The control knob for an outdoor gas tap: the cook pushes it in 3 mm, turns it up to 210 degrees anticlockwise and reads the setting from it, sometimes with wet hands. Someone may lean on it with 150 N.

Take the panel's surface on the spindle's axis as datum. The spindle is 8 mm, flatted to 6.5 mm, and its tip stands 36.1 mm out at rest. A bought D-shaped spring insert, 10 mm long and 0.3 mm thick, goes between spindle and knob. At off the flat faces left, and the pointer must show straight up.

A bezel surrounds the knob: 58 mm bore, 7 mm high, with a 1.5 mm floor. Two screw heads inside it, 21 mm left and right of the axis, reach 3.9 mm out. The next knob's axis is 120.6 mm away. Keep within 45 mm of the panel. Each hob has two, so 4,000 a year.

A knob that has to feel solid and stand outdoors, at 4,000 a year, justifies a small die. It is a chrome-plated zinc die casting, cored to a 2 mm shell.

It tapers from 54 mm at the foot to 50.8 mm at the top, which is also the draft. At rest the foot stands 7 mm off the panel. Pushed in, it enters the bezel with 2 mm all round and stays 2.5 mm above the floor. The hollow passes over the screw heads.

A hub hangs from the top, with a D-shaped bore 10 mm deep for the spring insert. The bore ends at the spindle's tip, so a push goes straight into the spindle: 150 N on about 44 mm² is 3.4 MPa.

The pointer is a thumb dimple 4 mm deep near the rim, a quarter turn from the flat. It can be found by touch, and the shell follows it inside, so the wall stays even.

The model, in CadQuery:

```python
"""Knob. Origin: on the panel. The thumb dimple at +x is the pointer."""

import math

import cadquery as cq

HEAVY = 2.66
ZINC_GATE = (6, 1.6)
KNOB_D, KNOB_FOOT_D, KNOB_H, KNOB_GAP, KNOB_WALL = 50.8, 54, 39, 7, 2
DIMPLE_R, DIMPLE_DEEP, DIMPLE_AT = 38, 4, 24.5
BRACKET_BACK = 6.2
SPINDLE = 8
SPINDLE_FLAT = 6.5
SPINDLE_OUT = 45
CLIP_T = 0.3
CLIP_L = 10


def turned(*profile):
    """A solid of revolution about z, from its outline of (r, z)."""
    return cq.Workplane("XZ").polyline(profile).close().revolve(360, (0, 0), (0, 1))


def gate_land(r, gate):
    """The small flat on a die casting's rim where its gate is trimmed off."""
    return cq.Workplane("XY").box(1, *gate, centered=(True, True, False)).translate((0.5 - r, 0, 0))


def d_section(workplane, grow):
    radius = SPINDLE / 2 + grow
    flat = SPINDLE_FLAT - SPINDLE / 2 + grow
    x = math.sqrt(radius**2 - flat**2)
    return workplane.moveTo(x, flat).threePointArc((0, -radius), (-x, flat)).close()


def clip_seat():
    """The D-shaped bore in the knob's hub, with its draft, down from z = 0."""
    mouth = d_section(cq.Workplane("XY"), CLIP_T)
    return d_section(mouth.workplane(offset=-CLIP_L), CLIP_T + 0.15).loft(ruled=True)


r, foot, top = KNOB_D / 2, KNOB_FOOT_D / 2, KNOB_H - KNOB_WALL
tip = SPINDLE_OUT - BRACKET_BACK - HEAVY
dimple = cq.Workplane("XZ", origin=(DIMPLE_AT, 0, KNOB_H - DIMPLE_DEEP + DIMPLE_R))

hollow = (
    turned((0, KNOB_GAP), (foot - KNOB_WALL, KNOB_GAP), (r - KNOB_WALL, top), (7.7, top), (7.2, tip - CLIP_L), (0, tip - CLIP_L))
    .edges("%CIRCLE")
    .edges(">Z")
    .fillet(1)
    .cut(dimple.sphere(DIMPLE_R + KNOB_WALL))
)

knob = (
    turned((0, KNOB_GAP), (foot, KNOB_GAP), (r, KNOB_H), (0, KNOB_H))
    .union(gate_land(foot, ZINC_GATE).translate((0, 0, KNOB_GAP)))
    .edges("%CIRCLE")
    .edges(">Z")
    .fillet(1)
    .cut(dimple.sphere(DIMPLE_R))
    .cut(hollow)
    .cut(clip_seat().translate((0, 0, tip)))
)

result = knob
```
